Screened network cables must be earthed where they enter a metal RJ45 jack. This part touches both sides of the plug's screen, with about 3 N each, and passes the current to the jack's walls. The plug is 11.68 mm wide and slides 8.4 in from the front face.

The jack is 12.1 wide at that face and narrows by 0.55 degrees a side. Each wall has a groove 0.15 deep, at its narrowest from 2.45 to 6.55 above the jack's floor, running back to a metal lintel 15.75 behind the face. The lintel starts 4.55 above the floor, and the space under it must stay free for a circuit board. A plastic wall follows and closes off the lintel's front with 0.13 to spare. The part goes in from the front; one per module, 100,000 a year.

Both sides of the plug can share one spring: a U of stainless 301 strip, 0.1 thick, blanked and formed on a multi-slide. Its legs lie in the grooves, and its yoke crosses in front of the lintel, where the plastic wall traps it without any fastener. The yoke is only 1.8 high, while the legs are 4.0, so that the board's way under the lintel stays open.

Near the front each leg bows inward. The crests face each other 11.3 apart, 3.0 behind the jack's face, so an 11.68 plug pushes each out by 0.19. Over a 6.1 span with the crest 2.6 from the tip, the force is 3 x 190,000 x 0.000333 x 6.1 x 0.19 / (2.6² x 3.5²) = 2.7 N, at about 600 MPa, which hard-rolled 301 stands. The front tips end 0.4 inside the face, in their grooves, where the plug cannot stub them. Bend radii are four thicknesses.

The model, in OpenSCAD:

```openscad
/* Shield spring. Two bows in the jack's walls earth a screened plug; their yoke lies between the lintel and the plastic wall.

x runs rearward, with the jack's face at -16.6, and z up, with the jack's floor at 2.1. */

$fn = 96;
eps = 0.01;

WIDTH = 13.65;
LINTEL_X = [-0.85, 2];
LINTEL_LOW = 6.8;
DRAFT = 0.55;
SLOPE = tan(DRAFT);
FRONT = -16.6;
JACK_W = 12.1;
SHIELD_T = 0.1;
SHIELD_R = 0.4;
SHIELD_Z = [4.6, 8.6];
GROOVE = 0.15;
BOW_X = [FRONT + 0.4, FRONT + 3, FRONT + 6.5];  // tip, crest and heel
BOW_Y = 5.65;  // the crest's face
SOLDER_X = [-3.2, -2];


// A box between two x and two z, centred on y.
module block(x, width, z) {
    translate([x[0], -width / 2, z[0]])
        cube([x[1] - x[0], width, z[1] - z[0]]);
}


function unit(v) = v / norm(v);
function heading(v) = atan2(v.y, v.x);
function aside(angle) = [-sin(angle), cos(angle)];
function reversed(list) = [for (i = [len(list) - 1 : -1 : 0]) list[i]];

// Arc round the corner between a and b, shifted to the left of the middle line.
function bend(a, corner, b, radius, shift) =
    let (
        u = unit(corner - a),
        v = unit(b - corner),
        turn = atan2(cross(u, v), u * v),
        reach = radius * tan(abs(turn) / 2),
        r = sign(turn) * radius,
        centre = corner - u * reach + r * aside(heading(u)),
        steps = ceil(abs(turn) * $fn / 360)
    )
    [for (i = [0 : steps]) centre + (shift - r) * aside(heading(u) + turn * i / steps)];

// One side of a bent strip, from end to end.
function side(points, radius, shift) =
    let (n = len(points))
    [
        points[0] + shift * aside(heading(points[1] - points[0])),
        for (i = [1 : n - 2])
            each bend(points[i - 1], points[i], points[i + 1], radius, shift),
        points[n - 1] + shift * aside(heading(points[n - 1] - points[n - 2]))
    ];

// Bent strip about a middle line, centred on the plane.
module strip(points, radius, thickness, width) {
    middle = radius + thickness / 2;

    // up one side of the middle line and back along the other
    linear_extrude(height = width, center = true)
        polygon(concat(
            side(points, middle, thickness / 2),
            reversed(side(points, middle, -thickness / 2))
        ));
}


// A line or outline from its half, about the first axis.
function mirrored(half) = concat(half, [for (p = reversed(half)) [p.x, -p.y]]);

function in_groove(x) = [x, JACK_W / 2 + GROOVE - (x - FRONT) * SLOPE - SHIELD_T / 2];

// Middle line of the shield spring in x and y, from tip to tip.
function shield_line() = mirrored([
    in_groove(BOW_X[0]),
    [BOW_X[1], BOW_Y + SHIELD_T / 2],
    in_groove(BOW_X[2]),
    in_groove(LINTEL_X[0] - SHIELD_T / 2)
]);


module shield() {
    difference() {
        translate([0, 0, (SHIELD_Z[0] + SHIELD_Z[1]) / 2])
            strip(shield_line(), SHIELD_R, SHIELD_T, SHIELD_Z[1] - SHIELD_Z[0]);
        block([SOLDER_X[1], 0], WIDTH, [SHIELD_Z[0] - eps, LINTEL_LOW]);
    }
}

shield();
```
